Fixed part of a small outrunner motor that drives a quadcopter's propeller. Heights are from the mounting face, on the motor axis.

- Mounting: four M3 screws from below, on a 16 mm circle, reaching 2.5 mm in.
- Two bearings, 4 x 9 x 4 mm, at heights 2 to 6 and 7.55 to 11.55. The lower is pushed upward in service, the upper downward.
- Wound stator: 11 mm bore, 22 mm outside, from 5.3 to 12.3. Its coils start at 3.7.
- Rotor ring: 28 mm outside, turning from height 4 upward.
- Three leads, each 1.8 mm thick, leave side by side along the mounting face.
- Load: 13 N upward, 0.16 N m of torque, 0.25 N m of tilting couple.
- Open to the propeller's air and to dust; bearings must be replaceable.
- Needed: 8,000 a year.

Everything here hangs on one axis, so I turn the tube, the stator seat and the bearing seats, and mill the rest from below. 7075-T6 suits the thin sections: the tube's wall is just under 1 mm between bearing and stator.

The 8 mm bore between the bearings leaves a 1.55 mm long shoulder, and each bearing is pushed against it by its own load. The seats are 8.99 mm, a light fit completed with retaining compound. A tighter one would use up the bearings' inner clearance.

The stator rests on a 12 mm step and is bonded on. 0.16 N m over 242 mm² of bond is only 0.12 MPa.

The foot is 3.5 mm thick, which leaves 0.5 mm under the rotor ring and takes the whole 2.5 mm of screw. Four windows let air through and save mass. Notches 9.6 mm wide and 2.3 mm high between the feet let the leads out on any side.

The model, in OpenSCAD:

```openscad
// Motor base.

$fn = 96;

MOTOR_HOLES = 16;  // motor foot standard 16 x 16: four M3 on a circle of 16
BASE_D = 27.6;
BASE_T = 3.5;
EDGE_BREAK = 0.2;
LEAD_NOTCH_W = 9.6;
LEAD_NOTCH_H = 2.3;
TUBE_D = 11;
TUBE_STEP_D = 12;
TUBE_BORE = 8;
BEARING_D = 9;
BEARING_W = 4;
BEARING_PRESS = 0.01;
STATOR_H = 7;
STATOR_Z = 5.3;
LOWER_BEARING_Z = 2;
STATOR_TOP = STATOR_Z + STATOR_H;
CORD_SQUEEZED = 0.75;
UPPER_BEARING_Z = STATOR_TOP - CORD_SQUEEZED - BEARING_W;
BOND = 0.03;
eps = 0.01;

function unit(v) = v / norm(v);
function xy(c) = [c[0], c[1]];

// Points of the arc that rounds the corner between two neighbours.
function rounded(before, point, after, radius, steps = 16) =
    let (
        back = unit(before - point),
        on = unit(after - point),
        half = acos(back * on) / 2,
        center = point + unit(back + on) * radius / sin(half),
        first = point + back * radius / tan(half) - center,
        start = atan2(first[1], first[0]),
        sweep = sign(cross(on, back)) * (180 - 2 * half)
    )
    [for (i = [0:steps])
        let (a = start + sweep * i / steps)
        center + radius * [cos(a), sin(a)]];

// A face through corners [x, y, radius], each rounded by its radius.
module outline(corners) {
    n = len(corners);
    polygon([
        for (k = [0:n - 1])
            each rounded(xy(corners[(k + n - 1) % n]), xy(corners[k]),
                         xy(corners[(k + 1) % n]), corners[k][2])
    ]);
}

module base_window() {
    side = LEAD_NOTCH_W / 2;
    outline([
        [6.4, 2.2, 1.2], [9, side, 1.5], [11.5, side, 1.2],
        [13, 0, 10],
        [11.5, -side, 1.2], [9, -side, 1.5], [6.4, -2.2, 1.2]
    ]);
}

seat = (BEARING_D - BEARING_PRESS) / 2;
bore = TUBE_BORE / 2;
lead = EDGE_BREAK;

module turned_part() {
    rotate_extrude()
        polygon([
            [seat + lead, 0],
            [BASE_D / 2 - lead, 0],
            [BASE_D / 2, lead],
            [BASE_D / 2, BASE_T - lead],
            [BASE_D / 2 - lead, BASE_T],
            [TUBE_STEP_D / 2, BASE_T],
            [TUBE_STEP_D / 2, STATOR_Z],
            [TUBE_D / 2 - BOND, STATOR_Z],
            [TUBE_D / 2 - BOND, STATOR_TOP - lead],
            [TUBE_D / 2 - BOND - lead, STATOR_TOP],
            [seat + lead, STATOR_TOP],
            [seat, STATOR_TOP - lead],
            [seat, UPPER_BEARING_Z],
            [bore, UPPER_BEARING_Z],
            [bore, LOWER_BEARING_Z + BEARING_W],
            [seat, LOWER_BEARING_Z + BEARING_W],
            [seat, lead]
        ]);
}

difference() {
    turned_part();

    for (angle = [0:90:270]) rotate(angle) {
        translate([0, 0, -eps])
            linear_extrude(BASE_T + 2 * eps)
                base_window();

        // between the four feet
        translate([BASE_D / 2 - 7.6 / 2, -LEAD_NOTCH_W / 2, -eps])
            cube([7.6, LEAD_NOTCH_W, LEAD_NOTCH_H + eps]);
    }

    // motor screws
    for (angle = [45, 135, 225, 315])
        rotate(angle)
            translate([MOTOR_HOLES / 2, 0, -eps])
                cylinder(r = 1.5, h = BASE_T + 2 * eps);
}
```
